Spring leaves, 0.3 mm thick and 34 mm wide, guide an objective in a microscope, and their ends must be gripped so evenly that they always bend from the same straight line, 4 mm from the row of screws. In that row, measured from the leaf's middle, M2.5 screws stand at 13.5 mm each way, and between them the ends of 3 mm dowels rise up to 1.7 mm above the leaf at 8 mm each way. Only 2.4 mm is free above the leaf, screw heads included; one leaf end passes on about 5 N and 35 N mm, the air is dry, and we use 160 of these a year.

Headroom decides this part. With 2.4 mm free, the bar is 2 mm thick and its M2.5 screws are countersunk flush.

A bar this thin, held at two points 27 mm apart, could bow in the middle and let the leaf creep. Stainless steel 303 is nearly three times as stiff as aluminium at the same thickness, so it is milled from that.

The bar is 8 mm wide, which puts its edge 4 mm from the screws, and 36 mm long, past both sides of the leaf. The gripping face is cut together with the outline. The holes for the dowels are 3.4 mm, so the dowels locate the leaf and never the bar. Tumbling takes off burrs that would mark the leaf, and passivating finishes it.

CAD program (FreeCAD, mm):

```python
"""Leaf clamp. Grips a leaf's end over its whole width."""

import FreeCAD as App
import Part
from FreeCAD import Vector

CLEARANCE = {2: 2.4, 2.5: 2.9, 3: 3.4, 4: 4.5, 5: 5.5, 6: 6.6}
SUNK_HEAD = 2.24
LEAF_W = 34
LEAF_SCREW_X = 13.5
LEAF_CLAMP = (8, 2)
LEAF_PIN_X = 8


def pair(*values):
    """Each value with its mirror image."""
    return sorted({sign * v for v in values for sign in (-1, 1)})


def pad(place, width, length, radius, height):
    """A rectangle with round corners, raised from a place."""
    box = Part.makeBox(width, length, height, place - Vector(width / 2, length / 2, 0))
    middle = place.z + height / 2
    corners = [e for e in box.Edges if abs(e.CenterOfMass.z - middle) < 1e-6]
    return box.makeFillet(radius, corners)


def drill(shape, places, d, depth):
    return shape.cut([Part.makeCylinder(d / 2, depth, p - Vector(0, 0, depth)) for p in places])


def cone(shape, places, d, depth):
    return shape.cut([Part.makeCone(d / 2 - depth, d / 2, depth, p - Vector(0, 0, depth)) for p in places])


def countersink(shape, places, m, depth):
    shape = drill(shape, places, CLEARANCE[m], depth)
    return cone(shape, places, SUNK_HEAD * m, (SUNK_HEAD * m - CLEARANCE[m]) / 2)


def leaf_holes(y, z):
    return [Vector(x, y, z) for x in pair(LEAF_SCREW_X)]


def leaf_pin_holes(y, z):
    return [Vector(x, y, z) for x in pair(LEAF_PIN_X)]


width, thickness = LEAF_CLAMP
clamp = pad(Vector(0, 0, 0), LEAF_W + 2, width, 1, thickness)
clamp = countersink(clamp, leaf_holes(0, thickness), 2.5, thickness)
clamp = drill(clamp, leaf_pin_holes(0, thickness), CLEARANCE[3], thickness)

result = clamp
Part.show(result)
```
